Above a sweeper's electrics, a cross member joins the tops of two 30 mm square posts whose centres stand 730 mm apart. From the middle of its front face a 30 mm square arm carries the sensor mast. Mast and sensors weigh 2.5 kg, centred 130 mm ahead of the member and 230 mm above it. The lidar must keep its aim: under road shocks of 3 g, this member alone may let it tilt by 0.1° at most. It sits under the cover, in damp air, and is coated together with the frame. 150 are needed a year.

The mast stands ahead of and above this member, so it twists the member more than it bends it. At 3 g the load is 74 N on an arm of up to 264 mm, or 19 N m, half of it to each side.

A closed section resists twist best. I use 30 × 30 × 2 square tube in S235, which also matches the posts and the arm face to face. Over the 335 mm from the arm to a post it turns by about 0.05°. A 30 × 4 flat bar has about a seventieth of the torsional stiffness and would turn by more than 3°.

The bar is sawn to 760 mm, so its ends finish flush with the posts' outer faces. Both ends stay open, which lets air and coating out, so it needs no holes. The posts are welded underneath and the arm in front.

The part in build123d (millimetres):

```python
"""Top bar."""

from build123d import *

TUBE = 30
TUBE_WALL = 2
POST_Y = 365


def box_section(width=TUBE):
    with BuildSketch() as section:
        RectangleRounded(TUBE, width, 2 * TUBE_WALL)
        RectangleRounded(TUBE - 2 * TUBE_WALL, width - 2 * TUBE_WALL, TUBE_WALL, mode=Mode.SUBTRACT)
    return section.sketch


length = 2 * POST_Y + TUBE
holes = ()

with BuildPart() as tube:
    extrude(box_section(), amount=length)
    for d, z, walls in holes:
        with Locations(*(Location((s * TUBE / 2, 0, z), (0, 90, 0)) for s in walls)):
            Cylinder(d / 2, 3 * TUBE_WALL, mode=Mode.SUBTRACT)

result = tube.part
```
